A switch lever must come off its hub by hand, so that nobody can work the switch while it is off; 20,000 fastenings a year are needed. Taking the outer face of the lever's eye as datum, the eye is 42 mm across with a 9 mm bore. An M8 thread in the hub starts 4 mm below that face and ends 20.4 mm below it. A spring washer 0.5 mm thick lies on the face. The lever's arm rises beside the eye and leaves a round space 43 mm across. Fingers can apply about 1.5 Nm. The lever's turning load does not pass through the fastening.

Fingers need a wing, the eye wants covering and the hub wants a thread. Die-cast zinc gives all three in one piece, with two slides closing on the stem to form the M8 thread.

The cap is 41 mm across and 2.5 mm thick. It covers all but the outer rim of the eye's face and leaves 1 mm to the arm. On it stands a wing 32 mm long and 4.5 mm thick, reaching 11 mm above the seat, drafted 3° and rounded on top for the fingers.

The stem is 18 mm long. Less the washer, it ends 17.5 mm below the eye's face, short of the thread's end, and has about 12.5 mm engaged, one and a half diameters. At 1.5 Nm the pull is roughly 1.5 / (0.2 x 0.008), or 940 N. Over 36.6 mm² that is 26 MPa, which zinc carries easily. A small flat on the rim is where the gate is trimmed.

The part in OpenSCAD (millimetres):

```openscad
// Lever screw. A capped wing screw; its seat is z = 0.

$fn = 180;

GATE_FLAT = 0.3;  // where a gate is trimmed off a round rim
KNOB_D = 41;
KNOB_T = 2.5;
WING_L = 32;
WING_H = 11;
WING_T = 4.5;
WING_TAPER = 3;
SCREW_D = 8;
SCREW_L = 18;
eps = 1;

function unit(v) = v / norm(v);

// The points of an arc of radius r at corner p, between neighbours a and b.
function corner_arc(a, p, b, r, steps = 16) =
    let (
        u = unit(a - p),
        v = unit(b - p),
        half = acos(u * v) / 2,
        centre = p + unit(u + v) * r / sin(half),
        start = p + u * r / tan(half) - centre,
        from = atan2(start[1], start[0]),
        sweep = sign(cross(v, u)) * (180 - 2 * half)
    )
    [for (i = [0 : steps])
        let (t = from + sweep * i / steps)
        centre + r * [cos(t), sin(t)]];

// A polygon from corners [x, y, radius].
module rounded(corners) {
    n = len(corners);
    xy = [for (c = corners) [c[0], c[1]]];
    polygon([
        for (i = [0 : n - 1])
            let (r = corners[i][2])
            each r > 0
                ? corner_arc(xy[(i + n - 1) % n], xy[i], xy[(i + 1) % n], r)
                : [xy[i]]
    ]);
}

module knob_and_shank() {
    rotate_extrude()
        rounded([
            [0, -SCREW_L, 0],
            [SCREW_D / 2 - 1, -SCREW_L, 0],
            [SCREW_D / 2, 1 - SCREW_L, 0],
            [SCREW_D / 2, 0, 0.4],
            [KNOB_D / 2, 0, 0],
            [KNOB_D / 2 - 0.1, KNOB_T, 1],
            [KNOB_D / 4, KNOB_T, 0.5],
            [KNOB_D / 4 - 1, KNOB_T + 1, 0.5],
            [0, KNOB_T + 1, 0]
        ]);
}

// Tapered wing with a rounded top edge, rooted in the knob.
module wing() {
    top_r = WING_T / 2 - (WING_H - KNOB_T) * tan(WING_TAPER);
    hull()
        for (side = [-1, 1])
            translate([0, side * (WING_L - WING_T) / 2, 0])
                rotate_extrude()
                    rounded([
                        [0, KNOB_T - eps, 0],
                        [WING_T / 2, KNOB_T - eps, 0],
                        [WING_T / 2, KNOB_T, 0],
                        [top_r, WING_H, 1.2],
                        [0, WING_H, 0]
                    ]);
}

difference() {
    union() {
        knob_and_shank();
        wing();
    }
    // gate flat
    translate([-KNOB_D / 2, -KNOB_D / 2 - eps, -eps])
        cube([KNOB_D, GATE_FLAT + eps, KNOB_T + 2 * eps]);
}
```
